The turning shell of a hub motor wheel, 10,000 a year. z runs outward from the tyre's middle plane.
- Inside: a steel ring, 112.1 mm outside, z -23 to 13, with a 2 mm plastic ring of 109.2 mm behind it.
- Bearing 40 x 12 at z -28 to -16, kept by a bore circlip. Shaft seal 30 x 7 behind it.
- Fixed coil ends reach z -28 between radius 30 and 49; a fixed rim starts at radius 25.2.
- Cover: face at z 21, spigot 112.92 mm with an O-ring, six M4 screws on a 120 mm circle.
- Tyre: bore 119.6 mm unstretched, six keyways of radius 4 centred on the screws' circle, and a step for a lip of 67 mm radius at z -25 to -21.
- Loads: 540 N at z 0, of which the bearing takes 257 N; 18 N m to the tyre.
- Sheds much of 50 W; hosed down.

One die-cast cup in A380 does three jobs: motor shell, tyre rim and heat path. The bores, the cover's face, the back lip's edge and the nose are turned.

The rim's wall is about 5 mm, too thin for M4 threads. Six ribs of 4 mm radius run along the seat round the screw holes, and the same ribs key the tyre: 18 N m at 60 mm is 50 N on each. The seat has 0.75 degrees of draft and ends in a 15 degree lead-in, over which the tyre is pushed against the back lip.

The back wall is 3 mm thick, with its inside at z -30, 2 mm clear of the coils. Rubber covers the rim, so the wall carries 18 fins, 4.5 mm high and 30 mm long; their sides add about 4,900 mm² of surface.

A boss rises inside to z -10 round the bearing. Its bore is 0.028 mm tight, because the outer ring turns under the load.

The part in FreeCAD (millimetres):

```python
"""Housing."""

import math
import FreeCAD as App
import Part
from FreeCAD import Vector

TYRE_HALF = 25
LIP_R = 67
LIP_T = 4
RIM_Z = TYRE_HALF - LIP_T
WALL = 3
COVER_SCREWS = 6
COVER_SCREW_R = 60
PILOT_D = 113
RIB_T = 2.6
SEAT_R = 61
SEAT_DRAFT = 0.75
SEAT_RIB_R = 4  # the screw bosses run along the seat and key the tyre
SEAT_LEAD = (2, 15)  # length, angle
BACK_Z = -33
BACK_DRUM_R = 57.5
FINS = 18
FIN = (24, 54, 4.5)  # from and to radius, height
BACK_BOSS_R = 23.5
BACK_BOSS_Z = -10
NOSE_R = 18
NOSE_Z = -38
RING_STOP_R = 55
COMB_STOP_R = 54
SEAL_STOP_D = 26
BEARING_RELIEF = (35, 1)
M4_HOLE = (4, 0.7, 9, 11.5)  # thread, pitch, tapped depth, drilled depth
DRILL_POINT = 140
BACK_BEARING = (17, 40, 12)  # 6203-2RS C3, located both ways
BACK_BEARING_Z = -28
BEARING_PRESS = 0.028  # N7: the outer rings turn under the load, and the aluminium grips them up to 88 C; C3 leaves the balls their play
BORE_CLIP_GROOVE = (42.5, 1.85)  # DIN 472, 40 x 1.75
SHAFT_SEAL = (17, 30, 7)
SEAL_DEPTH = 7.3
COLLAR_Z = BACK_BEARING_Z + BACK_BEARING[2]
BACK_SEAT_R = (BACK_BEARING[1] - BEARING_PRESS) / 2
SHEETS = 72
SHEET_T = 0.5
STACK_L = SHEETS * SHEET_T
STACK_TOP = 13
STACK_Z = STACK_TOP - STACK_L
RING_R = 56
COMB = (50.5, 2)  # radius of its bore, thickness
COMB_Z = STACK_Z - COMB[1]


def slope(angle):
    return math.tan(math.radians(angle))


def polar(radius, angle, z):
    return Vector(radius * math.cos(angle), radius * math.sin(angle), z)


def contour(corners):
    """A face in the XZ plane through corners (x, z), or (x, z, radius) where one is rounded; the first is sharp."""
    points = [Vector(corner[0], 0, corner[1]) for corner in corners]
    edges = []
    last = points[0]
    for i in range(1, len(corners)):
        point = points[i]
        if len(corners[i]) == 3:
            radius = corners[i][2]
            back = (points[i - 1] - point).normalize()
            ahead = (points[(i + 1) % len(points)] - point).normalize()
            half = back.getAngle(ahead) / 2
            reach = radius / math.tan(half)
            start = point + back * reach
            end = point + ahead * reach
            middle = point + (back + ahead).normalize() * (radius / math.sin(half) - radius)
            edges.append(Part.LineSegment(last, start).toShape())
            edges.append(Part.Arc(start, middle, end).toShape())
            last = end
        else:
            edges.append(Part.LineSegment(last, point).toShape())
            last = point
    edges.append(Part.LineSegment(last, points[0]).toShape())
    return Part.Face(Part.Wire(edges))


def turned(corners):
    """The contour revolved about the Z axis."""
    return contour(corners).revolve(Vector(0, 0, 0), Vector(0, 0, 1), 360)


def tapped_hole(thread, pitch, tapped, drilled):
    """What drill and tap take away below z = 0."""
    core = (thread - pitch) / 2
    return turned([(0, 1), (thread / 2, 1), (thread / 2, -tapped), (core, -tapped), (core, -drilled), (0, -drilled - core / slope(DRILL_POINT / 2))])


def seat_section(radius, rib, blend, z):
    """The rim's outline, with a rib at each cover screw."""
    axis = Vector(0, 0, z)
    # angle from a rib to the centres of its blends
    turn = math.acos(((radius + blend) ** 2 + COVER_SCREW_R ** 2 - (rib + blend) ** 2) / (2 * COVER_SCREW_R * (radius + blend)))
    edges = []
    for i in range(COVER_SCREWS):
        angle = 2 * math.pi * i / COVER_SCREWS
        centre = polar(COVER_SCREW_R, angle, z)
        feet, middles, shoulders = [], [], []
        for side in (angle - turn, angle + turn):
            blend_centre = polar(radius + blend, side, z)
            to_axis = (axis - blend_centre).normalize()
            to_rib = (centre - blend_centre).normalize()
            feet.append(polar(radius, side, z))
            middles.append(blend_centre + (to_axis + to_rib).normalize() * blend)
            shoulders.append(blend_centre + to_rib * blend)
        next_foot = polar(radius, angle + 2 * math.pi / COVER_SCREWS - turn, z)
        edges.append(Part.Arc(feet[0], middles[0], shoulders[0]).toShape())
        edges.append(Part.Arc(shoulders[0], polar(COVER_SCREW_R + rib, angle, z), shoulders[1]).toShape())
        edges.append(Part.Arc(shoulders[1], middles[1], feet[1]).toShape())
        edges.append(Part.Arc(feet[1], polar(radius, angle + math.pi / COVER_SCREWS, z), next_foot).toShape())
    return Part.Wire(edges)


def fin_section(radius, z):
    """A fin's outline, a slot with ends of the given radius."""
    x1 = FIN[0] + RIB_T / 2
    x2 = FIN[1] - RIB_T / 2
    return Part.Wire([
        Part.LineSegment(Vector(x1, -radius, z), Vector(x2, -radius, z)).toShape(),
        Part.Arc(Vector(x2, -radius, z), Vector(x2 + radius, 0, z), Vector(x2, radius, z)).toShape(),
        Part.LineSegment(Vector(x2, radius, z), Vector(x1, radius, z)).toShape(),
        Part.Arc(Vector(x1, radius, z), Vector(x1 - radius, 0, z), Vector(x1, -radius, z)).toShape(),
    ])


def housing_body():
    """The housing's outside."""
    seat_foot = 2 * RIM_Z * slope(SEAT_DRAFT)
    lead, lead_angle = SEAT_LEAD
    start, end, height = FIN
    fin = Part.makeLoft([fin_section(RIB_T / 2 - (height + 1) * slope(3), BACK_Z - height),
                         fin_section(RIB_T / 2, BACK_Z + 1)], True, True)

    body = turned([(0, -RIM_Z), (LIP_R, -RIM_Z), (LIP_R, -TYRE_HALF), (BACK_DRUM_R + 0.5, -TYRE_HALF, 1.5), (BACK_DRUM_R, BACK_Z, 2),
                   (NOSE_R + 2, BACK_Z, 2), (NOSE_R, NOSE_Z), (0, NOSE_Z)])
    sections = []
    inset = (2 * RIM_Z - lead) * slope(SEAT_DRAFT)
    for z, taken in [(-RIM_Z, 0),
                     (RIM_Z - lead, inset),
                     (RIM_Z, inset + lead * slope(lead_angle))]:  # lead-in for the tyre
        sections.append(seat_section(SEAT_R + seat_foot - taken, SEAT_RIB_R + seat_foot - taken, 2 + taken, z))
    body = body.fuse(Part.makeLoft(sections, True, True)).removeSplitter()
    seat_edges = [e for e in body.Edges
                  if all(abs(v.Z + RIM_Z) < 0.01 and math.hypot(v.X, v.Y) < LIP_R - 1 for v in e.Vertexes)]
    body = body.makeFillet(0.8, seat_edges)

    # the tyre covers the rim, so the heat leaves by the side walls
    fins = [fin.rotated(Vector(0, 0, 0), Vector(0, 0, 1), 360 * i / FINS) for i in range(FINS)]
    body = body.fuse(fins).removeSplitter()
    fin_edges = [e for e in body.Edges
                 if all(abs(v.Z - BACK_Z) < 0.01 and start < math.hypot(v.X, v.Y) < end for v in e.Vertexes)]
    return body.makeFillet(0.8, fin_edges)


HOUSING_FLOOR = [(COMB_STOP_R, COMB_Z), (COMB_STOP_R - 0.3, BACK_Z + WALL, 1.5), (BACK_BOSS_R + 0.7, BACK_Z + WALL, 1.5), (BACK_BOSS_R, BACK_BOSS_Z, 0.8)]
RING_BORE = [(PILOT_D / 2 + 0.5, RIM_Z), (PILOT_D / 2, RIM_Z - 1), (PILOT_D / 2, STACK_TOP + 1.2), (RING_R, STACK_TOP + 0.2), (RING_R, STACK_Z),
             (RING_STOP_R, STACK_Z), (RING_STOP_R, COMB_Z)]
BEARING_BORE = [(BACK_SEAT_R + 0.5, BACK_BOSS_Z), (BACK_SEAT_R, BACK_BOSS_Z - 0.8), (BACK_SEAT_R, BACK_BEARING_Z),
                (BEARING_RELIEF[0] / 2, BACK_BEARING_Z), (BEARING_RELIEF[0] / 2, BACK_BEARING_Z - BEARING_RELIEF[1]), (SEAL_STOP_D / 2, BACK_BEARING_Z - BEARING_RELIEF[1])]
SEAL_BORE = [(SEAL_STOP_D / 2, NOSE_Z + SEAL_DEPTH), (SHAFT_SEAL[1] / 2, NOSE_Z + SEAL_DEPTH), (SHAFT_SEAL[1] / 2, NOSE_Z + 0.9), (SHAFT_SEAL[1] / 2 + 0.3, NOSE_Z)]

housing = housing_body()
housing = housing.cut(turned([(0, RIM_Z), *RING_BORE, *HOUSING_FLOOR, *BEARING_BORE, *SEAL_BORE, (0, NOSE_Z)]))
housing = housing.cut(Part.makeCylinder(BORE_CLIP_GROOVE[0] / 2, BORE_CLIP_GROOVE[1], Vector(0, 0, COLLAR_Z)))
hole = tapped_hole(*M4_HOLE)
housing = housing.cut([hole.translated(polar(COVER_SCREW_R, 2 * math.pi * i / COVER_SCREWS, RIM_Z)) for i in range(COVER_SCREWS)])

result = housing
Part.show(result)
```
